A 3.7 kg battery is lowered upright through a drone's body, often in a hurry, and must land on its connector and sit without rattling. The datum is the centre of its path, midway between two plates whose inner faces are at z = ±16.5; y points aft. The upper plate's opening is 125.5 x 90 mm, the lower one's 125.5 x 83. The battery is 122.4 x 80 mm with a 2 mm chamfer round its foot. A 3 mm rib at x = -51.5 reaches y = 43 and should let it in one way round only. Its socket housing, 39 mm wide at x = 35, reaches y = 46.2, and the mating plug below extends to y = 58. Above z = 8, ramps 5 mm wide at x = 0 reach y = ±48. Latches on the upper plate need anchorage at x = ±11.5, y = ±52.5 and ±62. The lower plate has 3.4 mm holes for the guide's screws at x = ±60, y = ±47. Sideways load is about 36 N. One per drone, 100 a year, outdoors.

With 100 a year and this many pockets, I print it in PA12, which also slides well on the battery's case.

A close fit all round would jam on grit. So only pads in the corners, 7 mm long, hold the battery, with 0.3 mm of play a side; between them the 2 mm wall stands back by another 1 mm. From z = 8 upward the walls flare to the upper opening, so a battery that enters off centre finds its way. A 4.2 mm slot takes the rib, and a battery turned round stops on the wall.

The socket's window cuts the rear wall through, and a tie 6 mm wide runs round behind the plug to join the two sides again. Full-height posts stand under the latches, with 2.3 mm pilots for tapping screws. Four more pilots, beside the corners, take screws from the lower plate.

With the pads alone the battery would still rattle: it could shift by 0.6 mm in all, lengthways and sideways, and nothing would press on it. So I glue soft foam 3 mm thick and 20 mm high, with a smooth cloth face, on the front wall and on one side wall, between the pads and from the guide's lower edge up, which ends it 4.5 mm below the flare. The cloth is drawn over the foam's top edge and glued to the wall, so that the battery's foot doesn't catch there. On the side wall the gap is 1.6 mm at most, so the foam stays squeezed by almost half; 60 x 20 mm of it must press with 30 kPa to hold the 36 N. The battery's front face has pockets 0.8 mm deep, where the gap is up to 2.4 mm and the foam is squeezed by only a fifth. So the front strip is 105 x 20 mm: about 880 mm² of it meets the flat face and gives 26 N at 30 kPa, and the 1220 mm² over the pockets must add 10 N, at 8 kPa. With 36 N on each strip and friction of 0.3 on both sides of the battery, the drag is about 43 N, more than the battery's weight: it must be pushed down until it latches.

CAD program (build123d, mm):

```python
"""Battery guide. Between the plates; z = 0 in the middle of the body."""

import math
from build123d import *

TAPPING_PILOT = 2.3
MID_Z = 340.5                                   # middle of the body above the floor
PLATE_T, HALF_GAP = 3, 16.5
TOP_Z = MID_Z + HALF_GAP + PLATE_T
TOP_OPENING = (125.5, 90)
CASE_W = 122.4
CASE_D = 80
LIP_Y = 48
LEDGE_HALF = 2.5
KEY_X, KEY_W, KEY_Y = -51.5, 3, 43              # a rib on the rear face lets the pack in one way round only
PLUG_X = 35
PLUG_BACK = 58
JACK_BOSS_W = 39
GUIDE_PLAY, GUIDE_RELIEF, GUIDE_PAD, GUIDE_WALL, GUIDE_TOP = 0.3, 1, 7, 2, 8        # pads in the corners hold the pack, under a flared mouth
# Foam strips 3 thick, glued between the pads on the front wall and on one side wall, press the pack against the pads opposite
GUIDE_HOLES, GUIDE_POST, GUIDE_TIE = [(x, y) for x in (-60, 60) for y in (-47, 47)], 7.5, (6, 4.5)     # a screw behind each pad, and a tie round the plug
LATCH_SCREW_X, LATCH_SCREW_YS = 11.5, (52.5, 62)
LATCH_SCREWS = [(x, y) for x in (-LATCH_SCREW_X, LATCH_SCREW_X) for y in LATCH_SCREW_YS]


def closed(half):
    """An outline that is symmetric about the x axis."""
    return [*half, *[(x, -y) for x, y in reversed(half)]]


def outline(points, radius=0, plane=Plane.XY):
    with BuildSketch(plane) as sketch:
        with BuildLine():
            Polyline(*points, close=True)
        make_face()
        if radius:
            fillet(sketch.vertices(), radius)
    return sketch.sketch


def block(x, y, z):
    """A box between two values on each axis."""
    return Solid.make_box(abs(x[1] - x[0]), abs(y[1] - y[0]), abs(z[1] - z[0]), Plane((min(x), min(y), min(z))))


LATCHES = [Pos(0, 0, TOP_Z) * Rot(0, 0, a) for a in (0, 180)]


def at(place, x=0, y=0, z=0):
    return tuple(round(v, 3) for v in (place * Pos(x, y, z)).position)


LATCH_HOLES = [at(c, *p)[:2] for c in LATCHES for p in LATCH_SCREWS]


def flared(low, high, radius):
    """A rounded box between the plates, which widens from GUIDE_TOP up."""
    foot, neck, rim = (outline(closed([(x / 2, y / 2), (-x / 2, y / 2)]), radius, Plane.XY.offset(z)) for (x, y), z in ((low, -HALF_GAP), (low, GUIDE_TOP), (high, HALF_GAP)))
    with BuildPart() as part:
        extrude(foot, HALF_GAP + GUIDE_TOP, dir=(0, 0, 1))
        loft([neck, rim], ruled=True)
    return part.part


w, d, wall, (near, far) = CASE_W + 2 * GUIDE_PLAY, CASE_D + 2 * GUIDE_PLAY, GUIDE_RELIEF + GUIDE_WALL, LATCH_SCREW_YS
key, high = KEY_W / 2 + 2 * GUIDE_PLAY, (-HALF_GAP, HALF_GAP)
with BuildPart() as part:
    add(flared((w + 2 * wall, d + 2 * wall), [size + 2 * GUIDE_WALL for size in TOP_OPENING], 3))
    with BuildSketch(Plane.XY.offset(-HALF_GAP)):
        with GridLocations(2 * LATCH_SCREW_X, near + far, 2, 2):
            SlotCenterToCenter(far - near, GUIDE_POST, rotation=90)
        with GridLocations(2 * LATCH_SCREW_X, 0, 2, 1):
            Rectangle(3, 2 * near)
    extrude(amount=2 * HALF_GAP)
    with BuildSketch(Plane.XY.offset(-HALF_GAP)):
        for x, y in GUIDE_HOLES:
            SlotCenterPoint((x, math.copysign(d / 2, y)), (x, y), GUIDE_POST)
    extrude(amount=HALF_GAP + GUIDE_TOP)
    with BuildSketch(Plane.XY.offset(-HALF_GAP)):
        x, y = GUIDE_HOLES[-1]
        behind = PLUG_BACK + 2 * GUIDE_RELIEF + GUIDE_TIE[0] / 2
        with BuildLine():
            FilletPolyline((x, y), (x, behind), (LATCH_SCREW_X, behind), radius=GUIDE_TIE[0])
        trace(line_width=GUIDE_TIE[0])
    extrude(amount=GUIDE_TIE[1])
    add(block((KEY_X - key - GUIDE_WALL, KEY_X + key + GUIDE_WALL), (0, KEY_Y + 2 * GUIDE_PLAY + GUIDE_WALL), high))
    add(flared((w, d), TOP_OPENING, 1), mode=Mode.SUBTRACT)
    Box(w + 2 * GUIDE_RELIEF, d - 2 * GUIDE_PAD, 2 * HALF_GAP, mode=Mode.SUBTRACT)
    Box(w - 2 * GUIDE_PAD, d + 2 * GUIDE_RELIEF, 2 * HALF_GAP, mode=Mode.SUBTRACT)
    add(block((KEY_X - key, KEY_X + key), (0, KEY_Y + 2 * GUIDE_PLAY), high), mode=Mode.SUBTRACT)
    add(block((-LEDGE_HALF - 1, LEDGE_HALF + 1), (-LIP_Y, LIP_Y), (GUIDE_TOP, HALF_GAP)), mode=Mode.SUBTRACT)
    add(block((PLUG_X - JACK_BOSS_W / 2 - 0.6, PLUG_X + JACK_BOSS_W / 2 + 0.6), (0, LIP_Y), high), mode=Mode.SUBTRACT)
    with Locations(*[(x, y, HALF_GAP) for x, y in LATCH_HOLES]):
        Hole(TAPPING_PILOT / 2, HALF_GAP)
    with Locations(*[(x, y, 0) for x, y in GUIDE_HOLES]):
        Hole(TAPPING_PILOT / 2, HALF_GAP)

result = part.part
```
